- Joins the single leg of a trolley-lifting truck to its tower.
- Datum: the tower's upright front plate, the truck's centreline and the floor.
- The leg is a 120 wide x 80 high x 5 mm steel tube, from 30 to 110 mm above the floor. Its end stands 60 mm in front of the plate, and is bevelled and butt-welded all round.
- A cross tube on each side, 60 deep x 90 high x 5 mm, 25 to 115 mm above the floor, leads out to the tower's side plates. Both can be cut to length.
- Load: 3.44 kN upward at the wheels, 628 mm in front of the leg's end, about a million times.
- A sensor cable arrives inside the leg on the centreline, 80 mm up, and must leave upward, 30 mm in front of the plate.
- Indoor use; 150 a year.

The leg brings 3.44 kN × 0.628 m = 2.2 kNm to this joint, and all four of its walls must end on something that doesn't give. A hollow piece would offer them a thin face that flexes, so this is a solid S355 block, 60 x 90 x 140 mm, sawn from flat bar and drilled in a jig. It needs no other tooling.

The 140 mm width leaves 10 mm beside the leg and the 90 mm height leaves 5 mm above and below, as room for the weld. Height and depth match the cross tubes, so these butt squarely against its ends.

The cable way is two 25 mm bores that meet inside, one from the front at 80 mm height and one from the top. The front bore lies well inside the leg's walls and takes nothing from under their welds. Both mouths are countersunk to 29 mm for the cable's sake.

The model, in CadQuery:

```python
"""Leg root. Solid, so that all four walls of the leg end on metal that doesn't give.
x runs towards the tower's front plate, whose face is at x = 68; y = 0 is the truck's centreline, z = 0 the floor."""

import math
import cadquery as cq

FRAME_LOW = 25
MAST_X = 68
CROSS_W = 60
CROSS_H = 90
CROSS_TOP = FRAME_LOW + CROSS_H
ROOT_W, ROOT_WAY_D = 140, 25  # the solid block on which the leg is welded, and its cable way
LEG_WAY_Z = 80


def tan(degrees):
    return math.tan(math.radians(degrees))


CROSS_X = (MAST_X - CROSS_W, MAST_X)
WAY_R = ROOT_WAY_D / 2
WAY_END = CROSS_X[0] + 0.75 * CROSS_W

# the way in from the leg, with its countersunk mouth and drill point
leg_way = (
    cq.Workplane("XZ")
    .polyline([
        (CROSS_X[0], LEG_WAY_Z),
        (CROSS_X[0], LEG_WAY_Z + WAY_R + 2),
        (CROSS_X[0] + 2, LEG_WAY_Z + WAY_R),
        (WAY_END, LEG_WAY_Z + WAY_R),
        (WAY_END + WAY_R / tan(118 / 2), LEG_WAY_Z),
    ])
    .close()
    .revolve(360, (CROSS_X[0], LEG_WAY_Z), (CROSS_X[1], LEG_WAY_Z))
)

root = (
    cq.Workplane("XY", origin=(CROSS_X[0], 0, FRAME_LOW))
    .box(CROSS_W, ROOT_W, CROSS_H, centered=(False, True, False))
    .cut(leg_way)
    # the way up, which ends in the leg's way
    .faces(">Z")
    .workplane(origin=(sum(CROSS_X) / 2, 0, CROSS_TOP))
    .cskHole(ROOT_WAY_D, ROOT_WAY_D + 4, 90, depth=CROSS_TOP - LEG_WAY_Z)
)

result = root
```
